Design the finger catch that keeps a drone's battery in. It turns a quarter, anticlockwise seen from behind, from shut to open.

Datum: the pivot axis and the seat face around it; angles run anticlockwise from the right. The pivot is 5 mm across and 3.7 mm long, closed by a screw with an 8 mm flange. A fixed lug, 40° wide at 135°, stands 1.8 mm off the seat between radii 3.9 and 5.4 mm; use it to stop both ends. A 3 mm ball at radius 6.6 mm, -25°, presses with 6 N and can enter the catch by 0.8 mm; it should click at both ends.

The pack's rear face is 0.3 mm ahead of the seat. Its top is 6.2 mm below the axis, and it is flat from 8.7 mm down. When open, stay above it. When shut, take 50 N rearward at 9.5 mm below the axis. Outdoors, dry. Yearly need: 100,000.

A part that turns on a plastic pivot and rubs on a ball wants acetal, which slides well without grease. It is moulded, with every hollow in the back and the finger rib on the front, so it needs no slides.

The hub has a radius of 5.5 mm, which clears the pack by 0.7 mm when open. The tongue reaches 13.25 mm from the axis, well over the flat rear face. At 3.5 mm thick the lock has 0.2 mm of end play, so tightening the screw doesn't clamp it. The 50 N acts 5.5 mm beyond the flange's edge. 275 N mm on a section 9.7 × 3.5 mm gives 14 MPa, low for acetal.

A groove in the back spans 130°: the lug's 40° plus the quarter turn. Two 45° dimples, 90° apart, catch the ball; a side lobe makes room for one, the tongue for the other. The rib is 3 mm high.

CAD program (FreeCAD, mm):

```python
"""Battery lock. A turn button, along z, with its tongue toward -y."""

import math
import FreeCAD as App
import Part
from FreeCAD import Vector

LEAN = 0.05  # draft of the finger rib
JOURNAL_D = 5
LOCK_T = 3.5
LOCK_R = 5.5
LOCK_L = 9.5
LOCK_TIP = 3.75
LOCK_TURN = 90
STOP_AT, STOP_ANGLE, STOP_R, STOP_H = 135, 40, 3.7, 1.8  # the fixed lug ends the quarter turn both ways
DETENT_R = 6.6
DETENT_AT = -25
BALL_D = 3
BALL_SINK = 0.8
Z = Vector(0, 0, 1)


def turned(v, angle):
    """A vector turned about z."""
    return App.Rotation(Z, angle).multVec(v)


DETENT = turned(Vector(DETENT_R, 0, 0), DETENT_AT)


def rib(a, b, z_tip, z_root, thick, slope):
    """A drafted plate from a to b in plan."""
    way = b - a
    long, grow = way.Length, (z_tip - z_root) * slope
    plate = Part.makeWedge(-grow, z_root, -thick / 2 - grow, -thick / 2, 0,
                           long + grow, z_tip, thick / 2 + grow, thick / 2, long)
    plate.rotate(Vector(), Vector(1, 0, 0), 90)
    plate.rotate(Vector(), Z, math.degrees(math.atan2(way.y, way.x)))
    return plate.translated(a)


def sector(r0, r1, start, angle, high):
    """Part of a ring about z."""
    profile = Part.makePolygon([Vector(r0, 0, 0), Vector(r1, 0, 0), Vector(r1, 0, high), Vector(r0, 0, high), Vector(r0, 0, 0)])
    return Part.Face(profile).revolve(Vector(), Z, angle).rotated(Vector(), Z, start)


def lock_hollows():
    """In the lock's back: the way of the fixed lug, and the ball's two dimples."""
    deep = BALL_SINK + BALL_D / 2 * (math.sqrt(2) - 1)
    dimples = [Part.makeCone(deep + 0.5, 0.4, deep + 0.1, turned(DETENT, -turn) - Vector(0, 0, 0.5)) for turn in (0, LOCK_TURN)]
    return [sector(STOP_R, LOCK_R + 1, STOP_AT - STOP_ANGLE / 2 - LOCK_TURN, STOP_ANGLE + LOCK_TURN, STOP_H), *dimples]


# The outline runs round the three rounds, along their common tangents
rounds = [(Vector(), LOCK_R), (Vector(0, -LOCK_L, 0), LOCK_TIP), (DETENT, 2.6)]
pairs = list(zip(rounds, rounds[1:] + rounds[:1]))
across = [turned((b - a).normalize(), -math.degrees(math.acos((r - q) / (b - a).Length))) for (a, r), (b, q) in pairs]
edges = []
for i, ((a, r), (b, q)) in enumerate(pairs):
    before, after = across[i - 1], across[i]
    middle = (before + after).normalize()
    edges.append(Part.Arc(a + before * r, a + middle * r, a + after * r).toShape())
    edges.append(Part.LineSegment(a + after * r, b + after * q).toShape())

lock = Part.Face(Part.Wire(edges)).extrude(Vector(0, 0, LOCK_T))
lock = lock.fuse(rib(Vector(0, -LOCK_R, 0), Vector(0, -LOCK_L - 2.5, 0), LOCK_T + 3, LOCK_T - 0.5, 1.6, LEAN))
lock = lock.cut([Part.makeCylinder((JOURNAL_D + 0.2) / 2, LOCK_T), *lock_hollows()])

result = lock.removeSplitter()
Part.show(result)
```
